A robot's upper arm is a straight link between its shoulder and elbow. Your part is the long middle piece. An end piece sits at each end, with a collar 110 mm across that should run flush into your part. The collars' faces are 406.7 mm apart. From each collar a round lap 40 mm long reaches into your part; we turn the laps to suit your bore. The two end pieces must sit at one exact angle to each other.

An emergency stop bends or twists the link with up to 431 Nm. At the drive's 330 Nm it should bend through less than 0.001 rad, since every error grows toward the tool. The shoulder motor lifts this weight all day, so keep it light. A 4.2 mm wire bundle runs through the inside. Visible, painted, indoors. 2,000 a year.

Stiffness for its weight decides here, and the loads come from any side, so the link is a round tube of 6061-T6: 110 mm outside, 98 mm inside, 406.7 mm long, 2.1 kg.

At 330 Nm it bends through 330,000 × 406.7 / (69,000 × 2.66 million mm⁴) = 0.0007 rad. A 3 mm wall would give 0.0013 and miss the target. Strength is no issue: 431 Nm makes 10 MPa across the pin holes of the bored ends.

Drawn tube comes in this form, so it is only sawn and finished at the ends. Both are bored to 99 mm, 41 mm deep, because a drawn bore is not true enough for an even glue gap. Glue on a 40 mm lap sees 431,000 / (π × 99 × 40 × 49.5) = 0.7 MPa in twist.

Two 4 mm pin holes on opposite sides, 12 mm from each end, set the end pieces' angle. All four are reamed in one jig.

CAD program (FreeCAD, mm):

```python
"""Upper arm tube."""

import FreeCAD as App
import Part
from FreeCAD import Vector

UPPER_ARM = 612.7
UPPER_ARM_OFFSET = 176
LEAD_IN = 0.5
SEAM_GAP = 1
LARGE_PORT_X = UPPER_ARM_OFFSET - 81 - SEAM_GAP
ELBOW_PORT_X = 72
UPPER_TUBE = 110
UPPER_WALL = 6
TUBE_LAP = 40
TUBE_SKIM = 0.5
TUBE_PIN = 4
TUBE_PIN_Z = 12
SHOULDER_FLARE = 26
ELBOW_FLARE = 14
UPPER_TUBE_L = UPPER_ARM - LARGE_PORT_X - ELBOW_PORT_X - SHOULDER_FLARE - ELBOW_FLARE


def radial(r, z, angles):
    """Places on a cylinder, their z pointing outward."""
    outward = App.Placement(Vector(r, 0, z), App.Rotation(Vector(0, 1, 0), 90))
    return [App.Placement(Vector(), App.Rotation(Vector(0, 0, 1), a)) * outward for a in angles]


def drill(shape, places, d, depth):
    hole = Part.makeCylinder(d / 2, depth + 1, Vector(0, 0, -depth))
    return shape.cut([hole.transformed(place.toMatrix()) for place in places])


def tube_pin_places(tube, *heights):
    """Two solid pins, pressed in wet with the epoxy, clock each end to its tube, seal their holes, and hold if the glue fails."""
    return [place for z in heights for place in radial(tube / 2, z, [0, 180])]


def arm_tube_profile(tube, wall, length):
    bore, seat, depth = tube / 2 - wall, tube / 2 - wall + TUBE_SKIM, TUBE_LAP + 1
    corners = [
        (seat, LEAD_IN), (seat + LEAD_IN, 0),
        (tube / 2, 0), (tube / 2, length),
        (seat + LEAD_IN, length), (seat, length - LEAD_IN),
        (seat, length - depth), (bore, length - depth - 1),
        (bore, depth + 1), (seat, depth),
    ]
    points = [Vector(r, 0, z) for r, z in corners]
    return Part.Face(Part.makePolygon(points + points[:1]))


tube = UPPER_TUBE
wall = UPPER_WALL
length = UPPER_TUBE_L

piece = arm_tube_profile(tube, wall, length).revolve(Vector(0, 0, 0), Vector(0, 0, 1), 360)
piece = drill(piece, tube_pin_places(tube, TUBE_PIN_Z, length - TUBE_PIN_Z), TUBE_PIN, wall + 1)

result = piece
Part.show(result)
```
